Each wheel of a small robot turns on a short axle carried through the side wall. Design the housing for its bearings. Distances are from the wall's outer face.

- Wall 4 mm thick with a 70.5 mm hole, centred 57.5 mm above the wall's lower edge; behind it a block with a 70 mm H7 bore and M8 threads on a 65 mm square.
- Two 6205 bearings (25 x 52 x 15), from 10 mm inside to 60 mm outside, with 40 mm spacers between their rings.
- Shaft seal 30 x 40 x 7 outboard of them.
- A 55 mm coupling ends 17 mm inside; the wheel hub starts 70 mm outside.
- The wheel rim starts 27 mm outside; its inner diameter is 132 mm.
- Worst load: 1,100 N upward in the wheel's plane, 85 mm outside, plus 770 N sideways at 172.5 mm radius.
- No water may pass the wall.
- 80 a year.

Spigot, flange face and both bearing seats must share one axis, so I turn them in one chucking from 6061 bar, after the nose.

A 69.97 mm spigot, 16 mm long, passes the wall and centres in the block. The 114 mm flange is 10 mm thick and takes the M8 screws. An O-ring groove in its face lies outside the screw holes, whose edges reach 101 mm; the screws themselves need sealing washers.

The 52 mm bore runs from the inner end to a shoulder at 60 mm. A circlip groove at the inner end holds the bearings. Beyond the shoulder a 40 mm seat takes the seal, and the housing ends 1 mm short of the hub.

The outer bearing pushes with 4.2 kN. At the flange the 66 mm nose, with its 7 mm wall, sees 4.2 kN x 42.5 mm / 17.3 cm³ = 10 MPa, so aluminium is ample.

CAD program (build123d, mm):

```python
"""Bearing housing.

Z runs outward along the axle; z = 0 is the housing's inner end, 16 mm inside the wall's outer face.
BEARING_X, BEARING_END, HOUSING_X and HOUSING_END are measured from the robot's middle plane, 235 mm (TUB_W / 2) inside that face.
"""

from build123d import *

def grid(xs, ys):
    return [(x, y) for y in ys for x in xs]


def both(size, middle=0):
    return (middle - size, middle + size)


CLEAR = {2.5: 2.9, 3: 3.4, 4: 4.5, 5: 5.5, 6: 6.6, 8: 9, 10: 11}
SLIP = 0.03
TUB_W = 470
PILOT_D = 70
BOLT_SQUARE = 65
DRIVE_BOLTS = grid(both(BOLT_SQUARE / 2), both(BOLT_SQUARE / 2))
WHEEL_BEARING, BEARING_X, BEARING_SPAN = (25, 52, 15), 225, 55  # 6205
HOUSING_X, HOUSING_END, HOUSING_FLANGE_D, HOUSING_FLANGE_T, HOUSING_NOSE_D = 219, 304, 114, 10, 66
BEARING_END = BEARING_X + BEARING_SPAN + WHEEL_BEARING[2]
CIRCLIP_GROOVE = (55, 2.15)  # DIN 472, 52 x 2
SEAL = (30, 40, 7)  # DIN 3760
FLANGE_ORING, ORING_GROOVE = (104, 2), (2.7, 1.5)  # the ring lies outside the bolt holes


def level(z):
    return Plane.XY.offset(z)


def outline(points, plane=Plane.XZ):
    with BuildSketch(plane) as sketch:
        Polygon(*points, align=None)
    return sketch.sketch


def discs(plane, spots, d):
    with BuildSketch(plane) as sketch:
        with Locations(*spots):
            Circle(d / 2)
    return sketch.sketch


def holes(plane, spots, d, depth):
    extrude(discs(plane, spots, d), -depth, dir=plane.z_dir, mode=Mode.SUBTRACT)


def bosses(plane, spots, d, height):
    extrude(discs(plane, spots, d), height, dir=plane.z_dir)


def sleeve(bore, outside, length, edge=0):
    with BuildPart() as part:
        bosses(Plane.XY, [(0, 0)], outside, length)
        holes(level(length), [(0, 0)], bore, length)
        if edge:
            chamfer(part.edges().filter_by(GeomType.CIRCLE), edge)
    return part.part


CENTRE = [(0, 0)]
HOUSING_L, SPIGOT_L, SEAT_L = HOUSING_END - HOUSING_X, TUB_W / 2 - HOUSING_X, BEARING_END - HOUSING_X
HOUSING_SPIGOT = [((PILOT_D - SLIP) / 2 - 1, 0), ((PILOT_D - SLIP) / 2, 1), ((PILOT_D - SLIP) / 2, SPIGOT_L), (HOUSING_FLANGE_D / 2, SPIGOT_L)]
HOUSING_NOSE = [(HOUSING_FLANGE_D / 2, SPIGOT_L + HOUSING_FLANGE_T - 1), (HOUSING_FLANGE_D / 2 - 1, SPIGOT_L + HOUSING_FLANGE_T), (HOUSING_NOSE_D / 2 + 3, SPIGOT_L + HOUSING_FLANGE_T),
                (HOUSING_NOSE_D / 2, SPIGOT_L + HOUSING_FLANGE_T + 3), (HOUSING_NOSE_D / 2, HOUSING_L - 3), (HOUSING_NOSE_D / 2 - 3, HOUSING_L)]
HOUSING_BORE = [(WHEEL_BEARING[1] / 2 + 1, 0), (WHEEL_BEARING[1] / 2, 1), (WHEEL_BEARING[1] / 2, SEAT_L), (SEAL[1] / 2, SEAT_L), (SEAL[1] / 2, HOUSING_L - 1), (SEAL[1] / 2 + 1, HOUSING_L)]

groove = sum(FLANGE_ORING)
with BuildPart() as part:
    revolve(outline(HOUSING_SPIGOT + HOUSING_NOSE + HOUSING_BORE[::-1]), Axis.Z)
    holes(level(BEARING_X - HOUSING_X), CENTRE, *CIRCLIP_GROOVE)
    add(Pos(0, 0, SPIGOT_L) * sleeve(groove - ORING_GROOVE[0], groove + ORING_GROOVE[0], ORING_GROOVE[1]), mode=Mode.SUBTRACT)
    holes(level(SPIGOT_L + HOUSING_FLANGE_T), DRIVE_BOLTS, CLEAR[8], HOUSING_FLANGE_T)

result = part.part
```
